On top of a spindle motor, this part turns the supply leads from an upright slot to a rearward-facing receptacle. Heights are above the motor's axis, lengths from the rear shield's rear face, forward positive, in mm.

- Seat: a flat at 41.5, on the shield from 0 to 10, with a gasket squeezed to 0.85. The housing continues the flat to 29, without gasket, and must not be touched. Two M3 threads at 4, 19 apart across. The lead slot, 11 across by 6.5, is centred at 5.
- Rear cover: radius 35, reaching back to −5.9; it comes off rearward.
- Receptacle: flange 25 square on a gasket squeezed to 0.85, four M2.5 screws at 19.8 square, a tail 16.8 across and 4 long, contacts 8 long behind the flange. Pushing the plug home takes about 50 N.
- Six leads, up to 2 thick, bent to 6.5 radius. They carry up to 350 V, so elbow and receptacle must be earthed through the shield.

Nothing may stand above 90. Chips and fluid spray; 100 a year.

The receptacle has to sit above the cover and the leads need room to turn. I mill the elbow from 6061 bar in three set-ups and anodise it against the fluid. Anodising insulates, so three places are masked and stay bare: the heel's front face and the ledges under the M3 heads, which earth the elbow to the shield, and the M2.5 threads, which earth the receptacle to the elbow.

It is 25 wide, like the flange, and its rear face runs from 52 to 77 high, so the cover draws out freely beneath. A 17 mm bore, 16 deep, takes the tail and contacts. An 11.5 mm bore goes on to meet the upright 11 × 6.5 slot.

The foot rests at 42.35 on the gasket. Over the housing it is at 45, 3.5 clear, so it comes off with the shield. A heel behind the foot reaches down to 35.5 and stands against the shield's rear face; it takes the push of the plug, so the gasket isn't sheared. It doesn't stop the tipping: the 50 N act 23 above the flat, which makes 1.15 N m, held only by the gasket and one row of screws. The front of the foot is 24 ahead of the screws and the gasket's front edge 6, so the foot sinks there four times as far as that edge gives. With 0.1 of room it would touch the housing once the edge gave 0.03 more, and if it ran on at 42.35, once the edge gave 0.21. With 3.5 it can't: if the edge gave all its 0.85, the front would sink 3.4, and the seat would already stand on the shield.

Two M3 × 30 screws pass down the sides, their heads on ledges at 66. The 17 mm bore stops 1.9 mm short of the head pockets; the 11.5 mm one passes between them with only 0.8 mm of wall. The top slopes off at 30° in front.

The model, in FreeCAD:

```python
"""Connector elbow.

X is forward, Z up. The origin is on the motor's axis, under the centre of the round front, 15.5 in front of the shield's rear face.
X_... are stations along that axis, on which the shield's rear face is at -198.
"""

import FreeCAD as App
import Part
from FreeCAD import Vector
from math import radians, tan

LEAD = 0.5  # chamfer at the mouth of the 17 mm bore
PITCH = {2.5: 0.45, 3: 0.5, 4: 0.7, 5: 0.8}
CLEARANCE = {2.5: 2.9, 3: 3.4, 4: 4.5, 5: 5.5}
COUNTERBORE = {3: 6.2, 4: 7.5}
GASKET_GAP = 0.85


def corners(along, across):
    return [(a * along / 2, b * across / 2) for a, b in ((1, 1), (-1, 1), (-1, -1), (1, -1))]


X_HOUSING_REAR = -188
X_SHIELD_REAR = -198
PAD_H = 41.5
ELBOW_BASE, ELBOW_SEAT = PAD_H + 3.5, PAD_H + GASKET_GAP  # clear of the housing, however far the plug tips the elbow; on its gasket on the shield, with which it comes off
X_LEAD_WAY, LEAD_WAY_L, LEAD_WAY_W, LEAD_WAY_D = -193, 11, 6.5, 11.5  # a slot up through shield, gasket and elbow, and the bore that meets it
ELBOW_W, ELBOW_TOP, ELBOW_CHIN, ELBOW_HEEL = 25, 77, 52, 35.5
X_ELBOW_REAR, X_ELBOW_HEEL, X_ELBOW_ROUND, X_ELBOW_SLOPE, ELBOW_SLOPE = -215, -204, -182.5, -182, 30
ELBOW_LEDGE, NICHE_L, NICHE_DEPTH, NICHE_R, X_NICHE = 66, 15, 1.5, 2, -192
ELBOW_SCREW = 3
X_ELBOW_SCREWS = -194
ELBOW_SCREW_PITCH = 19
SOCKET_H = (ELBOW_TOP + ELBOW_CHIN) / 2
SOCKET_ROOM_D, SOCKET_ROOM_L = 17, 16
LEAD_WAY_RUN = X_LEAD_WAY + LEAD_WAY_W / 2 - X_ELBOW_REAR
SOCKET_HOLES = corners(19.8, 19.8)
SOCKET_SCREW = 2.5
SOCKET_TAP_DEPTH = 7


def drilled(part, mouth, axis, diameter, depth, lead=0.0):
    """A hole from the mouth along the axis, with a chamfer at its mouth."""
    part = part.cut(Part.makeCylinder(diameter / 2, depth, mouth, axis))
    if lead:
        part = part.cut(Part.makeCone(diameter / 2 + lead, diameter / 2, lead, mouth, axis))
    return part


def drill_point(part, mouth, axis, diameter, depth, angle=140):
    """The cone at the bottom of a blind hole."""
    height = diameter / 2 / tan(radians(angle / 2))
    return part.cut(Part.makeCone(diameter / 2, 0, height, mouth + axis * depth, axis))


def pilot_depth(size, depth):
    return depth + 3 * PITCH[size]


def tapped(part, mouth, axis, size, depth):
    """A blind metric thread and the tap drill's hole beyond it."""
    part = drilled(part, mouth, axis, size, depth)
    return drilled(part, mouth, axis, size - PITCH[size], pilot_depth(size, depth))


def slot(x, y, z, spacing, width, height):
    """An upright slot, long in Y, with its end centres the spacing apart."""
    r, s = width / 2, spacing / 2
    a, b = Vector(x + r, y + s, z), Vector(x - r, y + s, z)
    c, d = Vector(x - r, y - s, z), Vector(x + r, y - s, z)
    outline = Part.Wire([
        Part.Arc(a, Vector(x, y + s + r, z), b).toShape(),
        Part.LineSegment(b, c).toShape(),
        Part.Arc(c, Vector(x, y - s - r, z), d).toShape(),
        Part.LineSegment(d, a).toShape(),
    ])
    return Part.Face(outline).extrude(Vector(0, 0, height))


def elbow_x(station):
    return station - X_ELBOW_ROUND


ELBOW_HOLES = [(elbow_x(X_ELBOW_SCREWS), side * ELBOW_SCREW_PITCH / 2) for side in (1, -1)]

# plan, with the round front
rear, half = elbow_x(X_ELBOW_REAR), ELBOW_W / 2
front = Part.Arc(Vector(0, -half, ELBOW_HEEL), Vector(half, 0, ELBOW_HEEL), Vector(0, half, ELBOW_HEEL))
sides = Part.makePolygon([Vector(x, y, ELBOW_HEEL) for x, y in ((0, half), (rear, half), (rear, -half), (0, -half))])
plan = Part.Face(Part.Wire([front.toShape()] + sides.Edges))
elbow = plan.extrude(Vector(0, 0, ELBOW_TOP - ELBOW_HEEL))

# side view, reaching past the round front
slope_end = ELBOW_TOP - (ELBOW_W - elbow_x(X_ELBOW_SLOPE)) * tan(radians(ELBOW_SLOPE))
profile = [
    (rear, ELBOW_CHIN),
    (elbow_x(X_ELBOW_HEEL), ELBOW_CHIN),
    (elbow_x(X_ELBOW_HEEL), ELBOW_HEEL),
    (elbow_x(X_SHIELD_REAR), ELBOW_HEEL),
    (elbow_x(X_SHIELD_REAR), ELBOW_SEAT),
    (elbow_x(X_HOUSING_REAR), ELBOW_SEAT),
    (elbow_x(X_HOUSING_REAR), ELBOW_BASE),
    (ELBOW_W, ELBOW_BASE),
    (ELBOW_W, slope_end),
    (elbow_x(X_ELBOW_SLOPE), ELBOW_TOP),
    (rear, ELBOW_TOP),
    (rear, ELBOW_CHIN),
]
side_view = Part.Face(Part.makePolygon([Vector(x, -ELBOW_W, z) for x, z in profile]))
elbow = elbow.common(side_view.extrude(Vector(0, 2 * ELBOW_W, 0)))

# niches for the screw heads
for side in (1, -1):
    corner = Vector(elbow_x(X_NICHE) - NICHE_L / 2, side * (ELBOW_W / 2 + NICHE_DEPTH) - 2 * NICHE_DEPTH, ELBOW_LEDGE)
    niche = Part.makeBox(NICHE_L, 4 * NICHE_DEPTH, ELBOW_TOP - ELBOW_LEDGE, corner)
    upright = [e for e in niche.Edges if abs(e.Vertexes[0].Z - e.Vertexes[1].Z) > 1]
    elbow = elbow.cut(niche.makeFillet(NICHE_R, upright))
for x, y in ELBOW_HOLES:
    elbow = elbow.cut(slot(x, y + y / abs(y) * NICHE_DEPTH, ELBOW_LEDGE, 2 * NICHE_DEPTH, COUNTERBORE[ELBOW_SCREW], ELBOW_TOP - ELBOW_LEDGE))
elbow = elbow.removeSplitter()

for x, y in ELBOW_HOLES:
    elbow = drilled(elbow, Vector(x, y, PAD_H), Vector(0, 0, 1), CLEARANCE[ELBOW_SCREW], ELBOW_LEDGE - PAD_H)

elbow = elbow.cut(slot(elbow_x(X_LEAD_WAY), 0, PAD_H, LEAD_WAY_L - LEAD_WAY_W, LEAD_WAY_W, SOCKET_H - PAD_H))

socket, forward = Vector(rear, 0, SOCKET_H), Vector(1, 0, 0)
elbow = drilled(elbow, socket, forward, SOCKET_ROOM_D, SOCKET_ROOM_L, LEAD)
elbow = drilled(elbow, socket, forward, LEAD_WAY_D, LEAD_WAY_RUN)
elbow = drill_point(elbow, socket, forward, LEAD_WAY_D, LEAD_WAY_RUN)
for y, z in SOCKET_HOLES:
    elbow = tapped(elbow, socket + Vector(0, y, z), forward, SOCKET_SCREW, SOCKET_TAP_DEPTH)

result = elbow.removeSplitter()
Part.show(result)
```
